The drone's nose needs a lower shell that carries its electronics and bolts to the front crossbeam.

x is from the centre plane, y forward from the beam's face, z from the lower bolts. M5 bolts: x = ±106, z = 0 and 26. A separate cover closes the nose at z = 41 on 1.5 mm foam pressed to 1 mm, with four 3.5 × 13 thread-forming screws at (±125, 25) and (±83.5, 190).

M3 holes in the floor, as (x, y):
- circuit board, 100 × 70, on 10 mm dampers: (±45, 36 and 96)
- radio: (±20, 124)
- underneath, stereo camera, 156 wide: (±50, 158)
- underneath, tilting camera: (29, 192 and 208)
- underneath, lamps: (±90, 85 and 99)

Cables enter through Ø20 grommets at (±90, 46). The cameras and lamps need cable holes midway between their screws: Ø8 for the cameras, Ø6 for the lamps.

All this weighs about 1 kg with the cover; jolts reach 3 g. Sun, rain, hosing. 20,000 a year.

The load is small: 1 kg at 3 g is about 30 N. The shape follows the equipment and the seal. I mould a tub in UV-stabilised PC-ABS, which is tough against knocks and keeps its size, so the rim stays flat for the foam. Plain PC-ABS turns brittle in the sun, so the order names the UV-stabilised grade.

The tub is 240 mm wide at the beam and narrows to a rounded tip 238 mm ahead. Its walls are 2.5 mm. The floor lies 34 mm below the lower bolts, which gives the board and its plugs height under the cover. The sides lean in toward the floor, so the part leaves the mould easily.

The back must lie flat on the beam, so a slide forms it without draft outside. Inside it thickens from 2.5 mm at the rim to 3.5 mm at the floor.

A flange, 2 mm thick, runs along the sides and round the tip and holds the four screw bosses outside the seal. Small stops on them stand 1 mm high and set the foam's gap.

The part in CadQuery (millimetres):

```python
"""Nose tray, moulded in UV-stabilised PC-ABS. Its z counts from 559 mm below the lower bolts."""

import math
import cadquery as cq

LEFT = -1
RIGHT = 1
SIDES = (LEFT, RIGHT)
WIDE_HOLE = 20
WALL = 2.5
FOAM_GAP = 1
STOP_D = 5.6
NOSE_BOLTS = [(x, z) for x in (-106, 106) for z in (559, 585)]
NOSE_PLAN = [(120, 0), (120, 105), (54, 238)]
NOSE_FLOOR = 525
NOSE_SEAM = 600
NOSE_SCREWS = [(s * x, y) for s in SIDES for x, y in ((125, 25), (83.5, 190))]
FLIGHT_BOARD_Y = 66
FLIGHT_BOARD_SCREWS = [(x, y) for x in (-45, 45) for y in (-30, 30)]
RADIO_Y, RADIO_SCREW, STEREO_Y, STEREO_SCREW, LAMP_AT, NOSE_PORT = 124, 20, 158, 50, (90, 92), (90, 46)
LAMP_SCREW = 7
LAMP_SCREWS = [(s * LAMP_AT[0], LAMP_AT[1] + k * LAMP_SCREW) for s in SIDES for k in SIDES]
CAMERA_Y = 200
GIMBAL_X = 29
GIMBAL_SCREW = 8


def both(half):
    """A plan from its right half."""
    return [*half, *[(-p[0], *p[1:]) for p in half[::-1]]]


def outline(points, z):
    """A polygon at height z; a third number is that corner's own radius."""
    places = [cq.Vector(p[0], p[1], z) for p in points]
    corners = []
    for k, p in enumerate(points):
        at, radius = places[k], p[2] if len(p) > 2 else 0
        if not radius:
            corners.append([at])
            continue
        a, b = ((places[i % len(places)] - at).normalized() for i in (k - 1, k + 1))
        half = a.getAngle(b) / 2
        reach = radius / math.tan(half)
        middle = at + (a + b).normalized() * (radius / math.sin(half) - radius)
        corners.append([at + a * reach, middle, at + b * reach])
    edges = []
    for here, after in zip(corners, [*corners[1:], corners[0]]):
        if len(here) > 1:
            edges.append(cq.Edge.makeThreePointArc(*here))
        edges.append(cq.Edge.makeLine(here[-1], after[0]))
    return cq.Wire.assembleEdges(edges)


def pin(d, at, z0, z1, draft):
    """A round pin from z0 to z1; draft narrows it toward z1."""
    height = abs(z1 - z0)
    end_radius = d / 2 - height * math.tan(math.radians(draft))
    return cq.Solid.makeCone(d / 2, end_radius, height, cq.Vector(*at, z0), cq.Vector(0, 0, z1 - z0))


def nose_plan(side, front, rear, z):
    """The nose's outline, drawn in from the seam's at the sides, the tip and the back."""
    (x0, y0), (x1, y1), (x2, y2) = NOSE_PLAN
    return outline(both([(x0 - side, y0 + rear), (x1 - side, y1 - front / 4, 60), (x2 - 0.6 * side, y2 - front, 30)]), z)


TRAY_HOLES = [*[(3.4, x, y + FLIGHT_BOARD_Y) for x, y in FLIGHT_BOARD_SCREWS], *[(3.4, GIMBAL_X, CAMERA_Y + s * GIMBAL_SCREW) for s in SIDES], (8, 0, STEREO_Y), (8, GIMBAL_X, CAMERA_Y),
              *[(d, s * x, y) for s in SIDES for d, x, y in ((3.4, RADIO_SCREW, RADIO_Y), (3.4, STEREO_SCREW, STEREO_Y), (6, *LAMP_AT), (WIDE_HOLE, *NOSE_PORT))], *[(3.4, *at) for at in LAMP_SCREWS]]


def tray_body(wall=0):
    body = cq.Solid.makeLoft([nose_plan(8 + wall, 12 + wall, 1.4 * wall, NOSE_FLOOR + wall), nose_plan(wall, wall, wall, NOSE_SEAM)])
    return cq.Workplane(obj=body).faces("<Z").edges().filter(lambda e: e.Center().y > 10).fillet(6 - wall)


flange = cq.Workplane("XY").add(nose_plan(-10, -6, 0, NOSE_SEAM)).toPending().extrude(-2)
tray = tray_body().union(flange)

for at in NOSE_SCREWS:
    tray = (
        tray.union(cq.Workplane(obj=pin(8, at, NOSE_SEAM - 1, NOSE_SEAM - 14, 1)))
        .union(cq.Workplane(obj=pin(STOP_D + 1, at, NOSE_SEAM, NOSE_SEAM + FOAM_GAP, 3)))
        .cut(cq.Workplane(obj=pin(2.9, at, NOSE_SEAM + FOAM_GAP, NOSE_SEAM - 12, 0.55)))
    )

tray = tray.cut(tray_body(WALL))

holes = cq.Workplane("XY", origin=(0, 0, NOSE_FLOOR))
for d, x, y in TRAY_HOLES:
    holes = holes.moveTo(x, y).circle(d / 2)
tray = tray.cut(holes.extrude(WALL))

bolts = cq.Workplane("XZ").workplane(offset=-5).pushPoints(NOSE_BOLTS).circle(5.5 / 2).extrude(6)
result = tray.cut(bolts)
```
